A 10 kW solar inverter uses six power chokes, and one core should serve them all. Design that core.

- Three output chokes: 72 turns of 2.5 mm wire, 14.5 A rms at 50 Hz, switched at 20 kHz. About 1.2 mH without load.
- Three DC chokes: 46 turns of two 2.24 mm wires in hand, up to 29 A, switched at 60 kHz. At least 0.45 mH without load.
- The winding adds 4 mm outside the core, 7 mm in its bore and 5 mm on each face.
- An output choke is potted in a round cup, 79 mm across at the floor, with 42 mm of height for the wound choke.
- The DC chokes stand on edge in a row, 54 mm apart, in a tub 76 mm wide at its floor, with 75 mm of height for the wound chokes.
- Enamelled wire is wound straight on to the core, under tension.
- Castings in a fan's air stream carry the heat away.

The yearly need is 300,000 cores.

Both chokes carry a large current under their ripple, so the core must store energy without saturating. The output choke's peak field is 72 × 14.5 × 1.41 / 0.148 m = 10,000 A/m. An ungapped ferrite ring of permeability 2,000 reaches 0.4 T at only 160 A/m. A powder core has its gap spread between the grains. Its iron is alloyed with silicon and aluminium, as plain iron would overheat at these frequencies. The permeability is 60.

The ring measures 62 mm outside, 32 mm in the bore and 30 mm high. Its section is 447 mm² and its mean path 148 mm. That gives 4π × 10⁻⁷ × 60 × 72² × 0.000447 / 0.148 = 1.2 mH, and 0.48 mH with 46 turns.

The bore has 804 mm², of which 72 wires fill 353 mm², or 44%. Wound, the choke is 70 mm across and 40 mm high, which suits cup and tub.

The ring is pressed along its axis, annealed and coated with epoxy. Its edges are rounded to 2 mm, so that they don't cut the enamel.

The part in build123d (millimetres):

```python
"""Choke core."""

from build123d import *

CHOKE_RING = (62, 32, 30)
RING_EDGE_R = 2


def panel(span, radius=0, mode=Mode.ADD):
    left, right, bottom, top = span
    with Locations(((left + right) / 2, (bottom + top) / 2)):
        if radius:
            RectangleRounded(right - left, top - bottom, radius, mode=mode)
        else:
            Rectangle(right - left, top - bottom, mode=mode)


size = CHOKE_RING
build = (0, 0, 0)

outside, bore, height = size
with BuildPart() as body:
    with BuildSketch(Plane.XZ):
        panel((bore / 2 - build[1], outside / 2 + build[0], -height / 2 - build[2], height / 2 + build[2]), RING_EDGE_R + build[0])
    revolve(axis=Axis.Z)

result = body.part
```
